- Closes the back of a charging socket, so that rain in its contact cavities can't reach the electronics or bridge the contacts. 20,000 a year.
- Datum: socket axis on the insulator's back face; x right, y up; mm.
- Five metal crimp barrels pass through: 5.6 across at (0,0) and (±16,0); 3.3 across at (±8,11.2). Their collars, 10.4 and 6.8 across, lie flush in the ends of separate tubes, 13.65 and 9.15 across, which form the face. The closest are 5.2 apart, at up to 230 V.
- Two unused cavities, 10.7 across at (±8,−13.9), must be shut.
- Drain slots, 1.8 wide, reach 7.5 below the centre of each large cavity and 5.25 below each small one. They too must be shut at the back.
- A flat retainer is screwed down 1.6 from the face, on four 6.0 bosses at (±21,±13.3).
- The contacts get warm at 32 A.

All the openings lie in one plane, so a single flat mat can close them. It is die-cut from silicone sheet, which is soft and stands the warmth of the contacts.

The sheet is 2 mm thick and the retainer presses it to 1.6 mm, a squeeze of 20%. Pressed against the tube's end round each collar, it keeps a film of water from bridging their 5.2 mm gap.

The holes are 0.3 mm smaller than the barrels: 5.3 mm on 5.6 and 3 mm on 3.3. They grip the metal all round. There are no holes at the two unused cavities, so the mat shuts them.

The outline runs 7.1 mm outside a six-sided figure drawn through the outer positions. At the bottom that figure is 1.8 mm lower than the cavity centres, so the mat covers the ends of the drain slots by 1.4 mm. It still passes between the four bosses.

The part in OpenSCAD (millimetres):

```openscad
// Wire seal. Tight on each contact's barrel; it also shuts the two spare cavities and the drain slots.

$fn = 96;

// Contact places
L = [16, 0];
N = [-16, 0];
PE = [0, 0];
CP = [-8, 11.2];
PP = [8, 11.2];
POLES = [L, N, PE];
PILOTS = [CP, PP];
SPARES = [[-8, -13.9], [8, -13.9]];

POWER_TUBE = 13.8;
POWER_BARREL = 5.6;
PILOT_BARREL = 3.3;
SLOT_W = 1.8;
MAT_T = 2;

module outline() {
    offset(r = POWER_TUBE / 2 + 0.2)
        polygon(concat([N], [for (s = SPARES) s - [0, SLOT_W]], [L, PP, CP]));
}

module barrel_holes(barrel, places) {
    for (place = places)
        translate(place)
            circle(d = barrel - 0.3);
}

linear_extrude(height = MAT_T)
    difference() {
        outline();
        barrel_holes(POWER_BARREL, POLES);
        barrel_holes(PILOT_BARREL, PILOTS);
    }
```
